Folding propeller blades are held between two jaws; this is the upper one. Datum is the centre of its underside.
- It lies on the lower jaw's central tower, 41 mm across. Six M4 screws on a 32 mm circle pass down through both.
- Two blade pins, ground to 7.97 mm, come up 40 mm each side of the centre. The ground length ends 4.5 mm above the underside, where an M6 washer and nut go on; the washer is 12 mm across.
- At 2,850 rpm each pin pulls outward on this jaw with about 1.2 kN. A spring stack round each pin also pushes up with 290 N.
- The load returns with every flight, for years, in pesticide mist. A failure loses the aircraft.
- 16,000 a year.

Fatigue decides this part, so I forge it in 7075-T6, which lets the grain follow the jaw from pin to pin, and machine only what must fit.

It is a bar 6 mm thick, widest at the middle, where the screws are, and about 27 mm wide at the pins. Seats of 14 mm for the washers are cut to 4.5 mm above the underside, level with the end of the pins' ground length. Beside a pin hole about 104 mm² remains, so 1.2 kN gives some 12 MPa. On the hole's wall it is 1,200 / (8 × 4.5) = 33 MPa.

The pin holes are 8 mm, cut in one set-up with the underside, so that both blades sit at equal radius. Mass is taken off where little load runs: the ends thin to 3 mm, and a shallow dish lies inside the ring of screws. The top edges are rounded, and the part is anodised.

The model, in build123d:

```python
"""Hub clamp. The upper jaw."""

import math
from build123d import *

def tan(angle):
    return math.tan(math.radians(angle))


def polar(radius, angle):
    return radius * math.cos(math.radians(angle)), radius * math.sin(math.radians(angle))


def both_x(points):
    """The points, then their mirror images across x = 0 in the reverse order."""
    return [*points, *((-p[0], *p[1:]) for p in reversed(points) if p[0])]


def both_y(points):
    return [*points, *((p[0], -p[1], *p[2:]) for p in reversed(points) if p[1])]


CENTRE = [(0, 0)]
FRONT_VIEW = Plane.XZ  # sketches in (x, z); its levels are -y
CLEAR = {2.5: 2.9, 3: 3.4, 4: 4.5, 5: 5.5, 6: 6.6}  # clearance holes, ISO 273
HUB_SCREWS = [polar(16, a) for a in range(30, 360, 60)]
PIVOT_R = 40
PIVOT_D = 8
ROOT_T = 12
HUB_T, CLAMP_T, SLIP_T = 9, 6, 1  # the lower and the upper jaw, PTFE washers
CLAMP_PLAN = [(11, 24), (28, 15), (48, 13), (68, 6)]
HUB_CORNER = 5
CLAMP_TIP = (50, 3)
HEAD_WELL, SPOT_FACE = (14, 5.5), 8  # for the blade bolts and the hub's screws
FORGE_DRAFT, FORGE_STOCK = 5, 1
SHIM_T = 0.5
HINGE_SPRING_H = 2.5
HUB_GAP = ROOT_T + 2 * SLIP_T + SHIM_T + HINGE_SPRING_H
PIVOT_L = 25  # the blade bolt's shoulder
CLAMP_SEAT = PIVOT_L - (HUB_T - HEAD_WELL[1]) - HUB_GAP
UP = (Align.CENTER, Align.CENTER, Align.MIN)


def outline(points, radius=0, inset=0, on=Plane.XY):
    """A polygon, moved in by inset, with rounded corners."""
    area = sum(a[0] * b[1] - a[1] * b[0] for a, b in zip(points, [*points[1:], points[0]]))
    ring = [Vector(*p) for p in (points if area > 0 else points[::-1])]
    inward = [(b - a).normalized().rotate(Axis.Z, 90) for a, b in zip(ring, ring[1:] + ring[:1])]
    moved = [p + (m + n) * (inset / (1 + m.dot(n))) for p, m, n in zip(ring, inward[-1:] + inward[:-1], inward)]
    with BuildSketch(on) as sketch:
        Polygon(*[(p.X, p.Y) for p in moved], align=None)
        if radius > 0:
            fillet(sketch.vertices(), radius)
    return sketch.sketch


def prism(points, start, end, radius=0, draft=0, inset=0, on=Plane.XY, mode=Mode.ADD):
    """Feature: a polygon drawn from one level to another, narrowing by its draft."""
    first = outline(points, radius, inset, on.offset(start))
    if not draft:
        return extrude(first, amount=end - start, dir=on.z_dir, mode=mode)
    lean = abs(end - start) * tan(draft)
    last = outline(points, max(radius - lean, 0.4) if radius else 0, inset + lean, on.offset(end))
    return loft([first.face(), last.face()], ruled=True, mode=mode)


def rounds(places, d, start, end, draft=0, on=Plane.XY, mode=Mode.ADD):
    """Feature: round bosses of diameter d at start, narrowing toward end by their draft."""
    height, turn = abs(end - start), (0 if end > start else 180, 0, 0)
    with Locations(*[on.location * Location((x, y, start), turn) for x, y in places]):
        if draft:
            Cone(d / 2, d / 2 - height * tan(draft), height, align=UP, mode=mode)
        else:
            Cylinder(d / 2, height, align=UP, mode=mode)


def holes(places, d, start, end, draft=0, on=Plane.XY):
    rounds(places, d, start, end, draft, on, Mode.SUBTRACT)


def pivots():
    return both_x([(PIVOT_R, 0)])


def forged_jaw(quarter, top):
    """Feature: a jaw as forged, on the flat back that is faced off to z = 0."""
    prism(both_y([*((-x, y) for x, y in reversed(quarter)), *quarter]), -FORGE_STOCK, top, HUB_CORNER, FORGE_DRAFT)


forged = False

(start, thin), tip = CLAMP_TIP, CLAMP_PLAN[-1][0]
with BuildPart() as part:
    forged_jaw(CLAMP_PLAN, CLAMP_T + 1)
    prism(both_x([(tip + 9, -20), (tip + 9, thin - 1.5), (start, CLAMP_T)]), -40, 40, 5, on=FRONT_VIEW, mode=Mode.INTERSECT)
    fillet([edge for edge in part.edges() if edge.bounding_box().min.Z > 1 and not (abs(edge.center().Y) < 1 and abs(edge.center().X) < tip - 5)], 1.5)
    holes(CENTRE, 19, CLAMP_T, CLAMP_T / 2, 30)
    fillet(part.edges().sort_by_distance((0, 0, CLAMP_T / 2))[0], 2.5)
    if not forged:
        split(bisect_by=Plane.XY, keep=Keep.TOP)
        for places, d, spot in ((pivots(), PIVOT_D, HEAD_WELL[0]), (HUB_SCREWS, CLEAR[4], SPOT_FACE)):
            holes(places, d, 0, CLAMP_T)
            holes(places, spot, CLAMP_SEAT, CLAMP_T)

result = part.part
```
